Job: the middle member of a gimbal that lets an air cylinder lean 33° in any direction while it pushes upward with 630 N. Datum is the point where both axes cross.

Along x, two fixed lugs carry bronze bushes with an 8 mm bore; their flange faces are 44.4 mm from the centre. Along y, the cylinder's fork has two ears, 14 mm wide, with outer faces 33 mm from the centre and an M6 thread in each. A 25 mm universal joint turns in the middle and must stay clear. Motion is quick and constant, in a dry hall. One ring a robot, 25 a year.

The ring must fit between ears at 33 mm and lug bushes at 44.4 mm. I make it square, with inner faces at 34.2 mm and outer faces at 44.2 mm. That leaves room for a 1 mm bush flange and 0.2 mm of play at each ear, and 0.2 mm at each lug.

Half the thrust enters at each ear and leaves through both lugs, so each half side carries 157 N over 39 mm: 6.2 Nm at the pivots. With a height of 16 mm, the section weakened by a 10 mm bush hole sees about 19 MPa; a 33° lean adds at most 343 x 78 / 4 = 6.7 Nm, or 40 MPa.

It is milled from 6061 plate. The y sides are reamed for flanged bushes and the x sides tapped M6 for shoulder screws. The bushes go in from inside, where their flanges sit, so each reamed hole has a 0.3 mm chamfer at its inner end as well as at its outer one. With the outer chamfer alone, the bush would start on a sharp edge and the radius under its flange could hold it off the face and use up the 0.2 mm of play. All four holes are made in one jig, so that the axes cross squarely.

CAD program (build123d, mm):

```python
"""Gimbal ring."""

from collections import namedtuple
from build123d import *

Bore = namedtuple("Bore", "kind at along d depth through", defaults=(False,))  # kind: drill, sunk, flat, ream or tap
G18, G14 = 9.73, 13.16  # ISO 228 G1/8 and G1/4
PITCH = {3: 0.5, 4: 0.7, 5: 0.8, 6: 1, 8: 1.25, G18: 0.907, 10: 1.5, 12: 1.75, G14: 1.337}  # ISO 261 coarse
TAP_DRILL = {3: 2.5, 4: 3.3, 5: 4.2, 6: 5, 8: 6.8, G18: 8.8, 10: 8.5, 12: 10.2}
TAP_RUNOUT, REAM_RUNOUT = 3, 1  # pitches past the tap; mm past the reamer
LEAD_IN, MOUTH = 0.5, 0.3  # chamfers on seats and spigots, and on reamed holes


def ream_drill(d):
    return round(d - (0.2 if d <= 13 else 0.5), 1)


EAR_OUT = 33
BUSH_D = 10
BUSH_FLANGE_T = 1
GIMBAL_T = 10
GIMBAL_PLAY = 0.2
RING_IN, RING_H, RING_CORNER = EAR_OUT + BUSH_FLANGE_T + GIMBAL_PLAY, 16, 6.5
RING_OUT = RING_IN + GIMBAL_T
RING_HOLES = [*(Bore("tap", (s * RING_OUT, 0, 0), (-s, 0, 0), 6, GIMBAL_T, True) for s in (1, -1)), *(Bore("ream", (0, s * RING_OUT, 0), (0, -s, 0), BUSH_D, GIMBAL_T, True) for s in (1, -1))]


def peg(d, at, along, length, mode=Mode.ADD):
    with Locations(Plane(at, z_dir=along)):
        Cylinder(d / 2, length, align=(Align.CENTER, Align.CENTER, Align.MIN), mode=mode)


def slab(sketch, z0, z1, mode=Mode.ADD, plane=Plane.XY):
    extrude(plane.offset(z0) * sketch, z1 - z0, dir=plane.z_dir, mode=mode)


def mouth(d, at, along, size):
    with Locations(Plane(at, z_dir=along)):
        Cone(d / 2 + size, d / 2, size, align=(Align.CENTER, Align.CENTER, Align.MIN), mode=Mode.SUBTRACT)


def drilled(holes):
    for h in holes:
        peg(h.d, h.at, h.along, h.depth, Mode.SUBTRACT)
        if h.kind == "tap" and not h.through:
            peg(TAP_DRILL[h.d], h.at, h.along, h.depth + TAP_RUNOUT * PITCH[h.d], Mode.SUBTRACT)
        if h.kind == "ream" and not h.through:
            peg(ream_drill(h.d) if h.d > 6 else h.d, h.at, h.along, h.depth + REAM_RUNOUT, Mode.SUBTRACT)
        if h.kind in ("ream", "sunk"):
            mouth(h.d, h.at, h.along, MOUTH if h.kind == "ream" else LEAD_IN)


def ring_outline():
    with BuildSketch() as outline:
        RectangleRounded(2 * RING_OUT, 2 * RING_OUT, RING_CORNER + GIMBAL_T)
        RectangleRounded(2 * RING_IN, 2 * RING_IN, RING_CORNER, mode=Mode.SUBTRACT)
    return outline.sketch


with BuildPart() as part:
    slab(ring_outline(), -RING_H / 2, RING_H / 2)
    drilled(RING_HOLES)
    for s in (1, -1):  # the bushes go in from inside; this also clears the radius under their flanges
        mouth(BUSH_D, (0, s * RING_IN, 0), (0, s, 0), MOUTH)

result = part.part
```
